This is the upper half of the left front leg of a folding wooden display easel, for use indoors; 20,000 are needed a year, and none may be longer than 1 m. A level 4.83 mm screw crosses its top and clamps it with up to 900 N against the flat side of a rear leg, with a 15 mm washer outside; tight, it must stand splayed by 9.3 degrees, and with the nut eased it must rock until parallel to the rear leg. A lower stick lies against its front, held by one 4.83 mm bolt 820 mm below the screw, and must not turn about that bolt; the stick's back is rounded to a 10 mm radius with a 7 mm flat along the crown, and its top end is 50 mm above the bolt. Higher up, a ledge in front and a bar behind pinch the leg with up to 450 N.

The leg must lock at one angle, rock free of it, and key into the stick below. It is oak, run on a moulder as an 18 x 19 mm section, then crosscut, routed and drilled in a jig.

The front has a flute of 10 mm radius, 12 mm wide, so the lower stick's back beds in it and cannot turn without climbing out. The back has a 7 mm flat for the bar and the splice washer. Length is 20 mm above the screw, 820 mm to the bolt and 50 mm beyond: 890 mm.

At the top, a 9.3 degree bevel starts 15 mm below the screw and runs to the tip. At 900 N that lever resists 13.5 N m from a foot pushed inward. A flat parallel to it, about 16 mm high, seats the washer squarely. The screw's hole is 6.5 mm and slants by 4.65 degrees, halfway between spread and shut, so the leg rocks without bending the screw.

The model, in CadQuery:

```python
"""Upper left leg."""

from math import cos, radians, sin, sqrt, tan
import cadquery as cq

STICK_L = 890
STICK_W = 18
STICK_D = 19
NEST_R = 10  # radius of flute and back
FLUTE_W = 12
CROWN_W = 7  # flat along the back, for the clamp bar and the splice washer
EASE_R = 1
OVERLAP = 100  # of a splice; its bolt is in the middle
HOLE_D = 5  # for a carriage bolt's shank
SPLAY = 9.3  # of each front leg
FRONT_TIP = 20  # pivot to the top of a front leg
CHEEK_DROP = 15  # pivot to the foot of a front leg's bevel, which bears flat on the rear leg
PIVOT_HOLE_D = 6.5  # slanted by half the splay, so that a front leg rocks on the bolt from shut to spread
FLAT_DEPTH, FLAT_DROP, FLAT_R = 1.3, 8, 10  # washer's flat, parallel to the bevel, and its run-out
FLUTE_DEPTH = NEST_R - sqrt(NEST_R**2 - FLUTE_W**2 / 4)
BACK_Y = STICK_D / 2 - sqrt(NEST_R**2 - CROWN_W**2 / 4)  # centre of the back's arc
SHOULDER_Y = BACK_Y + sqrt(NEST_R**2 - STICK_W**2 / 4)  # where the back's arc meets the sides
UPPER_HOLE = STICK_L - OVERLAP / 2
SIDE_X = STICK_W / 2 / cos(radians(SPLAY))  # along the pivot bolt, from a front leg's axis to its side
CHEEK_X = SIDE_X - CHEEK_DROP * tan(radians(SPLAY))  # to its bevel
FLAT_X = SIDE_X - FLAT_DEPTH  # to its washer


def stick_section():
    x, y = STICK_W / 2, STICK_D / 2
    arc = NEST_R * sqrt(0.5)  # to a point halfway up the back's arc
    return (
        cq.Workplane("XY")
        .moveTo(-FLUTE_W / 2, -y)
        .threePointArc((0, FLUTE_DEPTH - y), (FLUTE_W / 2, -y))
        .lineTo(x - EASE_R, -y)
        .tangentArcPoint((x, EASE_R - y), relative=False)
        .lineTo(x, SHOULDER_Y)
        .threePointArc((arc, BACK_Y + arc), (CROWN_W / 2, y))
        .lineTo(-CROWN_W / 2, y)
        .threePointArc((-arc, BACK_Y + arc), (-x, SHOULDER_Y))
        .lineTo(-x, EASE_R - y)
        .tangentArcPoint((EASE_R - x, -y), relative=False)
        .close()
    )


def stick(hole_at):
    """The stick common to all legs, with its splice hole. It hangs down from the origin, flute toward -y."""
    hole = cq.Workplane("XZ", origin=(0, 0, -hole_at)).circle(HOLE_D / 2).extrude(STICK_D, both=True)
    return stick_section().extrude(-STICK_L).cut(hole)


def pivot_plane(side, slant=SPLAY):
    """At the pivot of the left (-1) or right (1) front leg: x runs outward along the bolt, y upward."""
    return cq.Plane(
        origin=(0, 0, -FRONT_TIP),
        xDir=(side * cos(radians(slant)), 0, -sin(radians(slant))),
        normal=(0, -side, 0),
    )


side = -1

bevel = (
    cq.Workplane(pivot_plane(side))
    .center(-CHEEK_X - STICK_W / 2, 0)
    .rect(STICK_W, 3 * FRONT_TIP)
    .extrude(STICK_D, both=True)
)
washer_flat = (
    cq.Workplane(pivot_plane(side))
    .center(FLAT_X + 1.5 * FLAT_R, FLAT_R - FLAT_DROP)
    .rect(3 * FLAT_R, 4 * FLAT_R)
    .extrude(STICK_D, both=True)
    .edges("|Y")
    .fillet(FLAT_R)
)
pivot_hole = (
    cq.Workplane(pivot_plane(side, SPLAY / 2))
    .transformed(rotate=(0, 90, 0))
    .circle(PIVOT_HOLE_D / 2)
    .extrude(STICK_W, both=True)
)

result = stick(UPPER_HOLE).cut(bevel).cut(washer_flat).cut(pivot_hole)
```
